In the last stage of a small planetary gearbox, this part collects the force of four planets and turns the output shaft. z = 0 is the planets' near face, and z rises toward the output.

- Planets run on hardened 4 mm dowels (m6), 12 mm from the axis and 90 degrees apart. They are 7.4 mm wide and need about 0.4 mm of end play on this side.
- The shaft has a 24-tooth spline, module 0.5, 12.04 mm over its tips, and a stop at z = 5.16.
- The housing leaves a round room 37.6 mm across, with its floor at z = 5.7.
- Output torque reaches 8.8 N m when a wheel jams.
- It runs in grease, at up to about 1,000 rpm.
- 4,000 a year.

Each dowel carries 8,800 / 12 / 4 = 183 N, and it overhangs, so its seat is levered as well as pushed. The plate therefore uses the depth there is: 4.76 mm, from the shaft's stop to 0.4 mm short of the planets. With the load at the middle of the planet, and the chamfers of hole and dowel taken off the seat, the pressure at its edge comes to about 120 MPa if the planets share evenly. S355 plate takes that without hardening.

The form is a plain 37 mm disc, blanked, with 0.3 mm of clearance all round. The dowel holes are drilled and reamed in a jig to 3.98 mm for a press fit, with a small countersink on the planets' side to lead the dowels in.

The splined hole is broached. Its tooth spaces are 12.0 mm across, so the shaft's 12.04 mm tips press in and centre the disc. The flanks keep 0.03 mm of play.

The model, in CadQuery:

```python
"""Output carrier. Here z = 0 is its output face, which lies against the shaft's stop at z = 5.16 in the brief."""

import math
import cadquery as cq

LEAD_IN = 0.3
MODULE = 0.5
PRESSURE_ANGLE = 20
BACKLASH = 0.05
RING_TEETH, PLANETS = 72, (4, 3)
SUN_TEETH = (24, 18)  # output stage 4:1, first stage 5:1
PLANET_TEETH = tuple((RING_TEETH - z) // 2 for z in SUN_TEETH)
ORBIT = tuple(MODULE * (s + p) / 2 for s, p in zip(SUN_TEETH, PLANET_TEETH))
CARRIER, CARRIER_THICK = 37, (4.76, 3.42)
DOWEL = 4
DOWEL_HOLE = 3.98
SPLINE_PLAY = 0.03  # between the flanks; splines are gear teeth cut down to the pitch circle


def polar(radius, angle):
    return radius * math.cos(math.radians(angle)), radius * math.sin(math.radians(angle))


def gear_points(teeth, root, tip, thickness):
    """One flank of an involute tooth, from its foot to its tip, as (radius, degrees from the tooth's middle)."""
    pitch = MODULE * teeth / 2
    base = pitch * math.cos(math.radians(PRESSURE_ANGLE))

    def involute(r):
        return math.tan(math.acos(base / r)) - math.acos(base / r)

    start = max(base, root)
    return [(r, math.degrees(thickness / 2 / pitch + involute(pitch) - involute(r))) for r in (start, (start + tip) / 2, tip)]


def gear_outline(teeth, root, tip, thickness):
    """Involute teeth with round roots, the first on +x."""
    flank, step = gear_points(teeth, root, tip, thickness), 360 / teeth
    foot, foot_angle = flank[0]
    outline = cq.Workplane("XY").moveTo(*polar(foot, -foot_angle))
    for k in range(teeth):
        middle = k * step
        rising, falling = ([polar(r, middle + hand * a) for r, a in flank] for hand in (-1, 1))
        outline = (
            outline.threePointArc(rising[1], rising[2])
            .threePointArc(polar(tip, middle), falling[2])
            .threePointArc(falling[1], falling[0])
            .threePointArc(polar(root, middle + step / 2), polar(foot, middle + step - foot_angle))
        )
    return outline.close()


def spline_bore(teeth):
    """Teeth, root, tip and tooth thickness of the broached hole that takes the shaft's cut-down teeth."""
    return teeth, MODULE * (teeth / 2 - 0.5), MODULE * teeth / 2, MODULE * math.pi / 2 - BACKLASH + SPLINE_PLAY


stage = 0

spline = gear_outline(*spline_bore(SUN_TEETH[0])).extrude(-CARRIER_THICK[stage])
plate = (
    cq.Workplane("XY")
    .circle(CARRIER / 2)
    .extrude(-CARRIER_THICK[stage])
    .cut(spline)
    .faces("<Z")
    .workplane(origin=(0, 0, -CARRIER_THICK[stage]))
    .polarArray(ORBIT[stage], 0, 360, PLANETS[stage])
    .cskHole(DOWEL_HOLE, DOWEL + 2 * LEAD_IN, 90)
)

result = plate
```
